- Joins a servo motor to the back of a reducer inside a robot's shoulder, on one axis.
- Datum: the motor's face, z toward the reducer.
- Motor: pilot 70 × 2.5, four M6 screws on a 90 circle, put in from the motor's side.
- Reducer: its flange back lies at z 13; diameter 142, back pilot 115 × 4, twelve M5 screws on 132 that pass on into the arm.
- Arm: 122 mm bore, with its seat at z 9.
- The reducer's grease must not reach the motor along the joint.
- Motor torque: up to about 6 N m, reversing.
- Needed: 1,000 a year.

Everything here is round and must share one axis, so the part is turned from 6061 tube, then drilled and tapped.

It is a stepped ring 13 mm thick. The body fits the arm's bore with 0.06 mm of play. A 4 mm flange, 142 mm across, is clamped between reducer and arm by the reducer's own twelve screws, so the adapter needs none.

A 70 mm bore centres the motor and a 115 mm recess the reducer. The recess is 4.3 mm deep for a 4 mm pilot, so the flange seats first. The 8.7 mm left under it holds the M6 threads.

At the recess's mouth a step 1.15 mm deep takes an O-ring of 1.5 mm cord. The reducer's flange squeezes it by 23%, and no grease gets out between the two. The 70 mm bore and the four M6 holes run through to the motor, so the motor's face is bolted up on liquid gasket and its screws are set in thread lock.

The part in build123d (millimetres):

```python
"""J2 motor adapter."""

import math
from typing import NamedTuple
from build123d import *

X, Y, Z = Vector(1, 0, 0), Vector(0, 1, 0), Vector(0, 0, 1)
WIDE_PLAY = 0.06
TIGHT = 0.02
PITCH, FINE = {3: 0.5, 4: 0.7, 5: 0.8, 6: 1, 8: 1.25, 10: 1.5}, 1  # coarse pitches by thread size; a fine pitch, not used here
CLEARANCE, WIDE_HOLE = {3: 3.4, 4: 4.5, 5: 5.5, 6: 6.6, 8: 9, 10: 11}, {3: 3.6, 4: 5}
DRILL_POINT = 140


def turned(profile, on=Plane.XY):
    """A body of revolution about the plane's normal, through (diameter, height) corners."""
    return Solid.revolve(Face(Wire.make_polygon([on.from_local_coords((d / 2, 0, z)) for d, z in profile])), 360, Axis(on.origin, on.z_dir))


def facing(at, way):
    """The plane through a point that looks along an axis."""
    return Plane(origin=at, x_dir=Y if abs(way.X) > 0.5 else X, z_dir=way)


def ring(at, way, circle, count, start=None):
    """Points on a bolt circle; unless told otherwise they straddle the plane's axes."""
    angles = [math.radians((180 / count if start is None else start) + k * 360 / count) for k in range(count)]
    return [facing(at, way).from_local_coords((circle / 2 * math.cos(a), circle / 2 * math.sin(a))) for a in angles]


class Holes(NamedTuple):
    """Like holes: their mouths, the way out, the screw's or pin's size, depth, and "clear", "wide" for a piece that floats, "tap", "ream", or "press" for a pin that is tight."""
    points: list
    way: Vector
    size: float
    depth: float
    kind: str
    fine: bool = False

    @property
    def pitch(self):
        return FINE if self.fine else PITCH.get(self.size, 0)

    @property
    def drill(self):
        return {"clear": CLEARANCE.get(self.size), "wide": WIDE_HOLE.get(self.size), "tap": round(self.size - self.pitch, 1)}.get(self.kind, self.size - 0.2)

    @property
    def d(self):
        return {"clear": self.drill, "wide": self.drill, "press": self.size - TIGHT}.get(self.kind, self.size)

    @property
    def drilled(self):
        """How deep the drill's full diameter goes."""
        return self.depth + (2 * self.pitch if self.kind == "tap" else 1)

    @property
    def tip(self):
        return self.drilled + self.drill / 2 / math.tan(math.radians(DRILL_POINT / 2))

    def cutters(self):
        step = [(self.drill, -self.depth), (self.d, -self.depth)] if self.d > self.drill else []
        return [turned([(0, -self.tip), (self.drill, -self.drilled), *step, (self.d, 0), (0, 0)], facing(p, self.way)) for p in self.points]


def cut(*features):
    """Takes machined features out of the part being built."""
    add([cutter for feature in features for cutter in feature.cutters()], mode=Mode.SUBTRACT)


class Reducer(NamedTuple):
    """A strain-wave unit with crossed-roller bearing. z runs from the back of its flange to its output face."""
    size: int
    d: float
    flange: float
    length: float
    out_d: float
    flange_circle: float
    out_circle: float
    screw: int
    screws: int
    thread: float
    back_d: float
    back: float
    front_d: float
    front: float
    shaft_d: float
    hollow_d: float
    tube_circle: float


SIZE_32 = Reducer(32, 142, 24, 42, 110, 132, 100, 5, 12, 10, 115, 4, 80, 5, 45, 36, 56)


class Motor(NamedTuple):
    """An AC servo with brake and encoder. Its face is z = 0, its shaft points to +z, its plugs to +x."""
    frame: float
    flange: float
    pilot: float
    circle: float
    screw: int
    screws: int
    shaft_d: float
    shaft: float
    shoulder: float
    stator: float
    rotor_d: float
    brake_d: float
    brake: float
    encoder_d: float
    encoder: float
    power_plug: tuple
    encoder_plug: tuple


W750 = Motor(80, 8, 70, 90, 6, 4, 19, 26, 6.5, 58, 44, 70, 38, 54, 27, (16, 14), (12, 11))


def motor_holes(motor, z=0):
    return ring(Z * z, Z, motor.circle, motor.screws, 45)


ADAPTER_FLANGE = 4
ADAPTER_PLATE = 9
ADAPTER_D = 122
ADAPTER_TOP, O_RING_DEPTH = ADAPTER_PLATE + ADAPTER_FLANGE, 1.15
ADAPTER_HOLES = Holes(ring(Z * ADAPTER_TOP, Z, SIZE_32.flange_circle, SIZE_32.screws), Z, SIZE_32.screw, ADAPTER_FLANGE, "clear")
ADAPTER_THREADS = Holes(motor_holes(W750, ADAPTER_PLATE - 0.3), Z, W750.screw, ADAPTER_PLATE + 2, "tap")
ADAPTER_OUTSIDE = [(ADAPTER_D - 1, 0), (ADAPTER_D - WIDE_PLAY, 0.5), (ADAPTER_D - WIDE_PLAY, ADAPTER_PLATE), (SIZE_32.d, ADAPTER_PLATE), (SIZE_32.d, ADAPTER_TOP)]
ADAPTER_INSIDE = [(SIZE_32.back_d + 4.2, ADAPTER_TOP), (SIZE_32.back_d + 4.2, ADAPTER_TOP - O_RING_DEPTH), (SIZE_32.back_d + 0.6, ADAPTER_TOP - O_RING_DEPTH), (SIZE_32.back_d, ADAPTER_TOP - O_RING_DEPTH - 0.3),
                  (SIZE_32.back_d, ADAPTER_PLATE - 0.3), (W750.pilot, ADAPTER_PLATE - 0.3), (W750.pilot, 0.5), (W750.pilot + 1, 0)]

with BuildPart() as part:
    add(turned(ADAPTER_OUTSIDE + ADAPTER_INSIDE))
    cut(ADAPTER_HOLES, ADAPTER_THREADS)

result = part.part
```
